The bent neck of our MIG torch must plug into the torch body and come out again for service. Design the plug end. It passes 300 A, shielding gas and the wire's liner, 3.6 mm thick.

Datum is the neck tube's end; distances run into the torch body.
- Neck: copper tube, 14 mm outside, 8 mm bore, joined permanently to your piece.
- Body: brass, with an 18 mm bore from 2 to 22 mm, 17.5 mm on to 23 mm, a drill's 118° cone down to 15 mm at 23.75 mm, then a 15 mm bore to 32 mm and a 14.5 mm drilling on to 33 mm.
- An M8 cone-point screw comes in from the side at 10 mm. It sets the neck's direction and depth.

Gas must not leak back past the plug, and the seal must survive being pushed in past the screw's hole. The neck gets hot in use. The wire's position depends on this joint, so it must go back the same way each time. 1,500 a year.

Everything here is round, so it is turned, from C360 brass: it conducts, cuts cleanly and takes silver solder.

A 7.9 mm spigot, 10 mm long, is soldered into the copper tube. Next comes a 17.96 mm body, 22 mm long, which fits the 18 mm bore with 0.04 mm play. The screw's cone enters a dimple at 10 mm. It fixes angle and depth, and presses the shank against the far side of the bore, so the current crosses on a firm contact.

The O-ring sits on a smaller nose, 14.9 mm across. On the way in it travels through the 18 mm bore without touching the edge of the screw's hole, and is squeezed only in the 15 mm bore. Its groove is 12.6 mm in diameter, which compresses a 1.5 mm cord by 20%. The ring must be of FKM, good for 200 °C: the copper brings it the neck's heat, and common NBR hardens above about 100 °C.

The body's designer is asked for one change, which must come before the body is made. The ring is about 15.6 mm across, so it stands 0.3 mm proud of the 15 mm bore all round, and the drill's cone, at 59° to the axis, leaves an edge there that can cut it. The bore needs a smooth lead-in instead, at 20° to the axis, from 16 mm across at 23.45 mm down to 15 mm at 24.8 mm. The plug is drawn to suit: its groove begins at 27 mm, so the ring seals in the plain bore, 2.2 mm beyond the lead-in. The body as given doesn't have this lead-in yet; without it, the ring can be cut on the way in and let gas leak back.

The 5 mm through bore leaves a ring of 9.5 mm² round the liner for the gas.

CAD program (FreeCAD, mm):

```python
"""Neck shank. The neck tube's end, the brief's datum, lies at z = -52, and z runs into the torch body."""

import FreeCAD as App
import Part
from FreeCAD import Vector

SLIP = 0.04
NECK_D = 18
NECK_START = -52
NECK_TUBE = 14
NECK_WALL = 3
SHANK_TOP = -20


def turned(profile):
    """A profile of (r, z), anticlockwise, revolved about the z axis."""
    points = [Vector(r, 0, z) for r, z in profile]
    face = Part.Face(Part.makePolygon(points + points[:1]))
    return face.revolve(Vector(0, 0, 0), Vector(0, 0, 1), 360)


def groove(d, z0, z1):
    return turned([(d / 2, z0), (d / 2 + 10, z0), (d / 2 + 10, z1), (d / 2, z1)])


def dimple(d, depth, sink):
    """The seat of a locating screw's cone."""
    return turned([
        (0, -depth - 0.3 * d),
        (d / 2, -depth),
        (d / 2, (d - sink) / 2),
        (sink / 2, 0),
        (0, 0),
    ])


NECK_LOCK_Z = -42
SHANK_NOSE, NOSE_ROOT = 15, SHANK_TOP - 10  # the O-ring lies on a smaller nose, and so passes the screw's hole untouched
NECK_SPIGOT, NECK_RING_Z = NECK_TUBE - 2 * NECK_WALL - 0.08, SHANK_TOP - 4
NECK_GROOVE = (SHANK_NOSE - 2.4, NECK_RING_Z - 1, NECK_RING_Z + 1)  # beyond the lead-in asked of the body, which ends at z = -27.2

chamfer = 0.4
spigot_r = NECK_SPIGOT / 2
neck_r = (NECK_D - SLIP) / 2
nose_r = (SHANK_NOSE - 2 * SLIP) / 2
bore_r = 5 / 2
bottom = NECK_START - 10

NECK_SHANK_PROFILE = [
    (bore_r + chamfer, bottom),
    (spigot_r - chamfer, bottom),
    (spigot_r, bottom + chamfer),
    (spigot_r, NECK_START),
    (neck_r - chamfer, NECK_START),
    (neck_r, NECK_START + chamfer),
    (neck_r, NOSE_ROOT - chamfer),
    (neck_r - chamfer, NOSE_ROOT),
    (nose_r, NOSE_ROOT),
    (nose_r, SHANK_TOP - chamfer),
    (nose_r - chamfer, SHANK_TOP),
    (bore_r + chamfer, SHANK_TOP),
    (bore_r, SHANK_TOP - chamfer),
    (bore_r, bottom + chamfer),
]

SHANK_DIMPLE = dimple(1.6, 2, sink=5)
SHANK_DIMPLE.Placement = App.Placement(Vector(0, -NECK_D / 2, NECK_LOCK_Z), App.Rotation(Vector(1, 0, 0), 90))

shank = turned(NECK_SHANK_PROFILE)
shank = shank.cut(groove(*NECK_GROOVE))
shank = shank.cut(SHANK_DIMPLE)

result = shank
Part.show(result)
```
